On top of each rubber damper that carries a quadcopter's computer sits a cap, which keeps the damper on its post when the computer is thrown upward with 18 N per damper. The damper is 16 mm across with a 6 mm bore; the post's flat end, 6 mm across and tapped M4 on the same axis, comes level with the top of the squeezed rubber, and a countersunk M4 screw with a 90 degree head 9 mm across must finish flush, as the caps are in plain sight. With six to an aircraft, that makes 240 a year.

The cap is a plain disc, turned and parted off from 6061-T6 bar. At 17 mm it covers the 16 mm damper with 0.5 mm to spare all round, so the rubber can't creep over its edge.

The screw head sets the thickness. A 90 degree countersink 9 mm wide over a 4.3 mm bore is 2.35 mm deep. A 3 mm disc leaves 0.65 mm of straight bore under it and lets the head lie flush. The load of 18 N is small for a disc this thick, which overhangs the post by only 5.5 mm.

The flat underside bears on both the post's end and the rubber, so the post limits the squeeze however hard the screw is tightened. The top edge has a 0.6 mm chamfer. Eight 1.6 mm holes ring the screw at 6.5 mm radius, and the cap is anodised blue.

CAD program (FreeCAD, mm):

```python
"""Damper cap."""

import FreeCAD as App
import Part
from FreeCAD import Vector

EDGE_BREAK = 0.3  # the top edge's chamfer is twice this
CAP_D, CAP_T, CAP_BORE, CAP_SINK_D, CAP_HOLES, CAP_HOLE_D, CAP_HOLE_R = 17, 3, 4.3, 9, 8, 1.6, 6.5

cap = Part.makeCylinder(CAP_D / 2, CAP_T)
top_edge = [e for e in cap.Edges if abs(e.CenterOfMass.z - CAP_T) < 1e-6]
cap = cap.makeChamfer(2 * EDGE_BREAK, top_edge)

# 90 degree countersink: as deep as its radius grows
sink_depth = (CAP_SINK_D - CAP_BORE) / 2
cap = cap.cut(Part.makeCylinder(CAP_BORE / 2, CAP_T))
cap = cap.cut(Part.makeCone(CAP_BORE / 2, CAP_SINK_D / 2, sink_depth, Vector(0, 0, CAP_T - sink_depth)))

hole = Part.makeCylinder(CAP_HOLE_D / 2, CAP_T, Vector(CAP_HOLE_R, 0, 0))
for i in range(CAP_HOLES):
    cap = cap.cut(hole.rotated(Vector(0, 0, 0), Vector(0, 0, 1), i * 360 / CAP_HOLES))

result = cap.removeSplitter()
Part.show(result)
```
